Two folding blades have to be carried on a drone motor whose flat top has a 16 mm pilot recess 2 mm deep and four M6 threads on a 34 mm circle. The blades' lugs are 14 mm thick with 20 mm end radius, and turn on 10 mm pins 46 mm either side of the motor axis, whose 3 mm high heads, 16 mm across with 12 mm flats, come from below and must neither turn nor touch the motor; a cover plate with the same screws closes the joint, and washers need 2.7 mm beside each lug's thickness. At 2,750 rpm each blade pulls outward with 5.8 kN and lifts 305 N at 0.5 m from the axis, blades must fold by at least 90 degrees either way, and 800 hubs are needed a year.

The hub works as the lower half of a fork. I mill it from 7075-T6: an 11 mm plate, 134 by 42 mm with round ends, and two posts that hold the cover plate 27.7 mm above the motor, which is 11 + 14 + 2.7.

Between posts and pins the plate is weakest where the pin heads' pockets begin. If it had no help from the cover, 305 N × 0.46 m over 671 mm³ would give 209 MPa there, about two fifths of yield. Each pin hands half its pull to the hub, 2.9 kN on 7.5 by 10 mm, or 39 MPa.

The posts end 22 mm from the axis, 4 mm clear of the lugs, and let a blade swing 100 degrees. A 13 mm gap between them saves weight. Pockets underneath, 3.5 mm deep and 12.3 mm wide, hold the pin heads by their flats, so the nuts are worked from above alone.

The model, in FreeCAD:

```python
"""Prop hub."""

import math
import FreeCAD as App
import Part
from FreeCAD import Vector

HUB_CIRCLE, HUB_PILOT_D, HUB_PILOT_L = 34, 16, 2
HUB_W = 42
HUB_T = 11
HUB_POST = 22
HUB_WINDOW = 13
BLADE_AT = 46
LUG_T = 14
FRICTION_T = 1
WAVE_GAP = 0.7
CLAMP_Z = HUB_T + 2 * FRICTION_T + LUG_T + WAVE_GAP
BLADE_PIN_D = 10
BLADE_PIN_HEAD = (16, 3)
BLADE_PIN_FLATS = 12
CLEARANCE = {3: 3.4, 4: 4.5, 5: 5.5, 6: 6.6, 8: 9, 10: 11, 12: 13}
SIDES = (-1, 1)


def sin(degrees):
    return math.sin(math.radians(degrees))


def cos(degrees):
    return math.cos(math.radians(degrees))


def polar(radius, degrees):
    return (radius * cos(degrees), radius * sin(degrees))


HUB_SCREWS = [polar(HUB_CIRCLE / 2, 45 + 90 * k) for k in range(4)]
BLADE_PIVOTS = [(s * BLADE_AT, 0) for s in SIDES]
PIN_POCKET = (BLADE_PIN_HEAD[0] + 5, BLADE_PIN_FLATS + 0.3, BLADE_PIN_HEAD[1] + 0.5)
HUB_HOLES = [
    *(Part.makeCylinder(CLEARANCE[6] / 2, CLAMP_Z, Vector(x, y, 0)) for x, y in HUB_SCREWS),
    *(Part.makeCylinder(BLADE_PIN_D / 2, HUB_T, Vector(x, y, 0)) for x, y in BLADE_PIVOTS),
]

r = HUB_W / 2
outline = Part.Wire([
    Part.LineSegment(Vector(-BLADE_AT, -r, 0), Vector(BLADE_AT, -r, 0)).toShape(),
    Part.Arc(Vector(BLADE_AT, -r, 0), Vector(BLADE_AT + r, 0, 0), Vector(BLADE_AT, r, 0)).toShape(),
    Part.LineSegment(Vector(BLADE_AT, r, 0), Vector(-BLADE_AT, r, 0)).toShape(),
    Part.Arc(Vector(-BLADE_AT, r, 0), Vector(-BLADE_AT - r, 0, 0), Vector(-BLADE_AT, -r, 0)).toShape(),
])
hub = Part.Face(outline).extrude(Vector(0, 0, HUB_T))

post_w = HUB_POST - HUB_WINDOW / 2
posts = [
    Part.makeBox(post_w, HUB_W, CLAMP_Z, Vector(s * (HUB_POST + HUB_WINDOW / 2) / 2 - post_w / 2, -HUB_W / 2, 0))
    for s in SIDES
]
pilot_l = HUB_PILOT_L - 0.3
pilot = Part.makeCylinder(HUB_PILOT_D / 2 - 0.03, pilot_l, Vector(0, 0, -pilot_l))
hub = hub.multiFuse(posts + [pilot]).removeSplitter()

pocket = Part.makeBox(*PIN_POCKET, Vector(-PIN_POCKET[0] / 2, -PIN_POCKET[1] / 2, 0))
pocket = pocket.makeFillet(5, [e for e in pocket.Edges if e.BoundBox.ZLength > 1])
pockets = [pocket.translated(Vector(x, y, 0)) for x, y in BLADE_PIVOTS]

for tool in pockets + HUB_HOLES:
    hub = hub.cut(tool)

result = hub.removeSplitter()
Part.show(result)
```
